- A fingertip presses this button in the flank of a small drone to work a switch on the circuit board inside.
- Datum: centre of the switch plunger's tip at rest; x outward, z up.
- Switch: travel 0.25, body 4.6 wide, front face at x = -1.
- Circuit board above, underside at z = 0.9. Metal plate below, top at z = -1.5, its edge at x = -1.6.
- Opening in the flank: 6.4 wide, z = -1.7 to 0.9, wall from x = 1.35 to about 2.5.
- It must not fall out or jam, nor hold the switch pressed at rest.
- It is laid in from below before the belly is closed. 20,000 a year, indoors.

With no room for a spring or pivot, the button is a loose slider trapped by its neighbours, and the switch pushes it back far enough to release. It is one small PC-ABS moulding, parted round its flange.

The flange is 8 mm wide, behind a 6.4 mm opening, so the button cannot leave. The 6 x 2.1 mm head stands about 0.6 mm out of the flank, enough for its full stroke of 0.55 mm: 0.3 free, then the switch's 0.25. The free part keeps the switch released at rest.

Two legs reach 3.6 mm inward, one on each side of the switch with 0.15 mm clearance. They are 2 mm high and lie between board and plate with about 0.2 mm above and below. That long guide keeps the button from tipping when it is pressed at one end.

CAD program (build123d, mm):

```python
"""Power button. Its origin is the middle of the face that bears on the switch; +x is outward.
At rest this origin lies at x = 0.3, z = -0.4 from the datum, the centre of the plunger's tip."""

from build123d import *

SIDES = (1, -1)
SWITCH = (2.6, 4.6, 1.8)
BUTTON = (6, 2.1)

with BuildPart() as button:
    with BuildSketch(Plane.YZ):
        RectangleRounded(BUTTON[0] + 2, BUTTON[1] + 0.1, 0.3)
    extrude(amount=0.95)
    with BuildSketch(Plane.YZ.offset(0.95)):
        RectangleRounded(*BUTTON, 0.7)
    extrude(amount=1.9, taper=1)
    chamfer(button.faces().sort_by(Axis.X)[-1].edges(), 0.2)
    with BuildSketch(Plane.YZ):  # legs that guide it beside the switch, between board and metal plate
        with Locations(*[(s * (SWITCH[1] / 2 + 0.7), 0.09) for s in SIDES]):
            Rectangle(1.1, 2)
    extrude(amount=-3.6, taper=0.7)

result = button.part
```
